After a motor change, a fitter must set a robot track's carriage back to zero by eye. A pointed notch, 12 mm wide and 6 mm high, in the lower edge of the carriage's sheet skirt shows where the carriage is. We need the fixed mark that it is read against, on the painted side of the bed beam. That side is flat over 160 mm of height, and the skirt's edge runs 36 mm in front of it and 25 mm above the flat's upper end. One motor turn is 26.7 mm of travel, so the reading only has to pick the right turn; 5 mm is close enough. Dust gets wiped off with solvent. Sixty a year.

Paint or a sticker would not outlast solvent, so the mark is a line engraved in bare stainless steel 304. The laser engraves it and cuts the outline in the same job, and tumbling takes off the burr.

The plate is 40 x 30 x 1.5 mm. The line is 26 mm long and upright, so that the eye can carry it up to the notch above. It is 0.2 mm wide and 0.3 mm deep, which leaves 1.2 mm of metal under it.

There are no screw holes. The plate is bonded on, so the beam needs no drilling and the fitter can place it exactly once the true zero is known.

The skirt runs 34.5 mm in front of the plate, so a view 5 degrees askew reads 34.5 x tan 5° = 3 mm wrong. That still picks the right motor turn.

CAD program (CadQuery, mm):

```python
"""Zero plate."""

import cadquery as cq

ZERO_PLATE, ZERO_TICK = (40, 30, 1.5), 26

plate = (
    cq.Workplane("XY")
    .box(*ZERO_PLATE, centered=(True, True, False))
    .faces(">Z")
    .workplane()
    .rect(0.2, ZERO_TICK)
    .cutBlind(-0.3)
)

result = plate
```
